The treadle of an expression pedal rocks on a cross shaft and is held by friction. This part lies on the shaft's axis, between the two cheeks of the treadle's steel yoke.

- Cheeks: 2 mm steel, outer faces 57 mm apart; their holes will be cut to suit this part.
- Shaft: 8 mm, running in two plain bushes, 10 mm outside and 10 mm long, pressed in from either end.
- Friction washers, 28 mm across, press on the cheeks' outer faces with 500 N. They must bear on the cheeks alone, and the cheeks must not bend inward.
- Tread load: up to 300 N across the shaft.
- Free space round the axis: 16 mm radius, but for the shutter of the pedal's sensor. This 1.5 mm steel plate, welded to the yoke, stands across the axis 9 mm from the middle; its hole will be cut to clear this part.
- It must join permanently to the yoke. One for each pedal, 400 a year.

The squeeze on the cheeks calls for a strut between them, and the bushes call for seats in line. One steel tube through both cheeks does both jobs. Two short bosses would leave the cheeks unsupported and could be welded out of line.

The tube is mild steel, which welds to the yoke. It starts as 14 x 2.5 mm stock, with a 9 mm bore. After welding it is drilled right through to 9.8 mm, which leaves 0.2 mm for the reamer, and then reamed to 10 mm, so heat cannot spoil the fit and one pass of the reamer makes both seats. A 2 mm wall remains. Under 500 N it sees 6.6 MPa (500 N / 75 mm²).

At 56 mm it is 0.5 mm short of each cheek's outer face, so the friction washers touch only the cheeks. A 300 N tread, shared by two bushes, puts about 1.9 MPa on each (150 / (8 x 10)). Sawing, drilling and reaming are all that it needs.

The model, in CadQuery:

```python
"""Hub."""

import cadquery as cq

THICK = 2
BASE_W = 64
FIBRE_T = 1.5
YOKE_W = BASE_W - 2 * THICK - 2 * FIBRE_T
BUSH_D = 10
HUB = (14, 2.5, YOKE_W - 1)


def tube(d, wall, length):
    return cq.Workplane("XY").circle(d / 2).circle(d / 2 - wall).extrude(length)


hub = tube(*HUB).faces(">Z").workplane(origin=(0, 0, 0)).hole(BUSH_D)

result = hub
```
